A dust filter hangs in a steel box on the deck of a sweeper, and air is drawn up through it. The side walls are made as two identical pieces that close the box between them; please design that piece. At 150 machines that is 300 a year.

The filter's body measures 330 × 500 and must drop in from above. It hangs on a flat steel frame with an opening of 334 × 504 and outside dimensions of 392 × 556. That frame's underside is 116 above the deck. The port in the deck below is 320 × 440, on the same centre. The box carries about 12 kg of filter, fan and shaker, which vibrates, and holds a suction of less than 1 kPa. No dusty air may leak past.

Dust tightness means welding every edge, so I want few seams. Each piece is an L of 2 mm S235 with one bend, and two of them, turned half round, make the rectangle. That leaves two upright corner welds. A one-piece wall would have to close round the press brake's tool.

The inside measures 338 × 508, which gives the filter 4 mm on every side. The walls then stand just outside the frame's opening and wholly under its rim, where a weld can reach. The height is 116, from deck to frame. The long leg runs 2 mm past the inner corner, so it covers the end of the other piece.

Suction of 1 kPa on a wall 116 high bends it to under 3 MPa. The 2 mm is there for welding and for the shaking, not for the pressure.

The part in FreeCAD (millimetres):

```python
"""Filter wall."""

import math
import FreeCAD as App
import Part
from FreeCAD import Vector

RAIL_H = 60
RAIL_Z0 = 400
DECK_Z0 = RAIL_Z0 + RAIL_H
DECK_T = 3
DECK_Z = DECK_Z0 + DECK_T
PLATE_T = 6
FILTER = (330, 500)
FILTER_Z = 585

x, y = FILTER[0] / 2 + 4, FILTER[1] / 2 + 4
t = 2  # sheet thickness
r = t  # inside bend radius
bend = Vector(x - r, y - r, 0)
diagonal = Vector(math.sqrt(0.5), math.sqrt(0.5), 0)

a = Vector(-x, y, 0)
b = Vector(x - r, y, 0)
c = Vector(x, y - r, 0)
d = Vector(x, -y - 2, 0)
e = Vector(x + t, -y - 2, 0)
f = Vector(x + t, y - r, 0)
g = Vector(x - r, y + t, 0)
h = Vector(-x, y + t, 0)

section = Part.Wire([
    Part.LineSegment(a, b).toShape(),
    Part.Arc(b, bend + diagonal * r, c).toShape(),
    Part.LineSegment(c, d).toShape(),
    Part.LineSegment(d, e).toShape(),
    Part.LineSegment(e, f).toShape(),
    Part.Arc(f, bend + diagonal * (r + t), g).toShape(),
    Part.LineSegment(g, h).toShape(),
    Part.LineSegment(h, a).toShape(),
])
wall = Part.Face(section).extrude(Vector(0, 0, FILTER_Z - PLATE_T - DECK_Z))

result = wall
Part.show(result)
```
